We need the link between a ball nut and the sliding platform it drives. Measure from the screw's axis; x is across, y along it.

The platform's deck is 12.7 mm thick and has its underside 47.5 mm above the axis. The machine bed lies 45 mm below. Platform runners leave x = ±98 free. The nut has a 47 mm body, a 74 mm flange with flats 56 mm apart, and four M6 holes on a 60 mm circle, 30° above and below the horizontal. The screw's true line may differ from the platform's by 0.2 mm.

The same piece strikes the end absorbers, at axis height: x = -50 at the front, +50 at the rear, with 6 mm rods and 20 mm bodies. It also trips a proximity switch at x = 52 whose face is 34 mm below the axis and which senses any metal at up to 4 mm.

Drive thrust peaks at 1080 N; an emergency stop gives 3.9 kN. Yearly need: 120.

One block of 6061-T6 does three jobs: it carries the nut, strikes the absorbers and trips the switch. It is milled from 25.4 mm plate, 128 × 79.5 mm.

The bore is 47.5 mm for a 47 mm nut. The nut can shift 0.25 mm each way to find the screw's line before its four M6 screws are tightened. Their threads go right through.

The sides reach x = ±64, past the absorber bodies, which end at 60. The lower edge is 32 mm below the axis: 2 mm from the switch and 13 mm clear of the bed.

Two M8 threads in the top edge, at x = ±45 and 15 mm deep, take screws from the deck. This joint is the weak spot. An emergency stop gives 3.9 kN × 47.5 mm = 185 N·m, and over half the thickness, 12.7 mm, that is 14.6 kN, mostly on the nearer screw. Screw class and preload must be proved by test.

CAD program (CadQuery, mm):

```python
"""Nut hanger. The origin lies on the screw's axis, in the block's rear face; x is across, y up, and z along the axis toward the front."""

import math
import cadquery as cq

HALF = 12.7
INCH = 25.4
FACED, GROUND = 2, 0.5  # milled off a seat once its weldment is stress-relieved; ground off each face of a runner
LEAD_IN = 0.5
PITCH = {3: 0.5, 4: 0.7, 5: 0.8, 6: 1, 8: 1.25, 10: 1.5, 12: 1, 20: 2.5}  # M12 is the sensors' fine thread
TUBE = 76.2
HIGH_Z = 610
FRAME_TOP = HIGH_Z + TUBE / 2
TABLE = FRAME_TOP + INCH - FACED
BLOCK_H = 30
Y_AXIS_H = 45
Y_AXIS = TABLE + Y_AXIS_H
RUNNER = 63.5
RUNNER_H = RUNNER - 2 * GROUND
DECK_Z = TABLE + BLOCK_H + RUNNER_H


def ring(pcd, angles=(45, 135, 225, 315)):
    return [(pcd / 2 * math.cos(math.radians(a)), pcd / 2 * math.sin(math.radians(a))) for a in angles]


def tapped(body, plane, points, d, depth):
    """Blind threads, with the core hole that runs on under the tap."""
    return (
        body.copyWorkplane(plane)
        .pushPoints(points).circle(d / 2).cutBlind(depth)
        .pushPoints(points).circle(round(d - PITCH[d], 1) / 2).cutBlind(depth + 2 * PITCH[d])
    )


top = DECK_Z - Y_AXIS
hanger = (
    cq.Workplane("XY")
    .polyline([(64, top), (-64, top), (-64, -32), (64, -32)]).close()
    .extrude(INCH)
    .edges("|Z and <Y").fillet(6)
)

# the nut finds the screw's line in this play before it is screwed tight
hanger = hanger.copyWorkplane(cq.Workplane("XY")).circle(47.5 / 2).cutBlind(INCH)
hanger = hanger.faces(">Z").edges(cq.selectors.RadiusNthSelector(-1)).chamfer(LEAD_IN)

# the nut's M6 screws
hanger = (
    hanger.copyWorkplane(cq.Workplane("XY"))
    .pushPoints(ring(60, (30, 150, 210, 330))).circle(6 / 2).cutBlind(INCH)
)

# the M8 x 25 screws that hang the block from the deck
depth = math.ceil(25 - HALF + 1.5 * PITCH[8])
hanger = tapped(hanger, cq.Workplane("XZ", origin=(0, top, INCH / 2)), [(-45, 0), (45, 0)], 8, depth)

result = hanger
```
